All the gas from a turbomolecular pump leaves through a short KF25 stub on its base. One screw has to hold that stub and let the gas through its own middle. Sizes in mm, z outward from the base's flat face.

- Base, aluminium: M16 x 1 thread, 20 deep, opening into the gas room 21.5 behind the face.
- Stub: through hole 16.5, then a well 20.2 across with its seat at z 9. The outer face is at z 15. A recess 26.2 across, from z 12.5 outward, takes the centring ring of the customer's hose.
- An O-ring, 20 x 2, lies between stub and base. The screw must squeeze it by 0.5, until the stub meets the base.

The screw can be reached only through the stub's open end. It sees 4 mbar inside and stays tight when the hose is pulled. Quantity: 1,500 a year.

Gas and tool have to share one opening, so a 10 mm hexagon runs right through the screw. It gives 0.866 × 10² = 87 mm² for the gas, and a standard key tightens it from outside. A 12 mm mouth, 5 mm deep, guides the key in past the hexagon's 11.5 mm corners.

The screw is turned from 303, a stainless steel that cuts freely.

- **Head, 20 x 5.5 mm.** It fits the 20.2 mm well and ends at z 14.5, half a millimetre behind the stub's face. In the recess 3.1 mm stay free all round for the hose's centring ring.
- **Shank, 27 mm.** It reaches 18 mm into the base, about one thread diameter, and stops 3.5 mm short of the gas room.
- **Relief, 14.4 mm, under the head.** It leaves π/4 × 14.4² − 87 = 76 mm², with 1.4 mm of wall at the corners of the hexagon. The weakest section lies just above, where the floor of the mouth comes within 0.5 mm of the head's underside. From the relief's corner to the mouth's corner the metal is √(1.2² + 0.5²) = 1.3 mm thick, which gives π × (7.2 + 6) × 1.3 = 54 mm².

The part in CadQuery (millimetres):

```python
"""Hollow screw. z runs outward from the underside of the head, which lies at z 9 from the base's flat face."""

import math
import cadquery as cq

EDGE = 0.5
M16 = 16
RELIEF_W = 2
RELIEF_OUT = 1.6
HOLLOW_HEAD, HOLLOW_HEAD_H, HOLLOW_L, HOLLOW_MOUTH, HOLLOW_KEY = 20, 5.5, 27, 12, 10

relief = M16 - RELIEF_OUT

shank = (
    cq.Workplane("XY", origin=(0, 0, -HOLLOW_L))
    .circle(M16 / 2)
    .extrude(HOLLOW_L - RELIEF_W)
    .faces("<Z")
    .chamfer(EDGE)
    .faces(">Z")
    .workplane()
    .circle(relief / 2)
    .extrude(RELIEF_W)
)

head = (
    cq.Workplane("XY")
    .circle(HOLLOW_HEAD / 2)
    .extrude(HOLLOW_HEAD_H)
    .edges("%CIRCLE")
    .chamfer(EDGE)
    .faces(">Z")
    .workplane()
    .hole(HOLLOW_MOUTH, HOLLOW_HEAD_H - EDGE)
    .faces(">Z")
    .edges(cq.selectors.RadiusNthSelector(0))
    .chamfer(EDGE)
)

# hexagon socket, HOLLOW_KEY across flats
key = (
    cq.Workplane("XY", origin=(0, 0, -HOLLOW_L))
    .polygon(6, HOLLOW_KEY / math.cos(math.pi / 6))
    .extrude(2 * HOLLOW_L)
)

result = shank.union(head).cut(key)
```
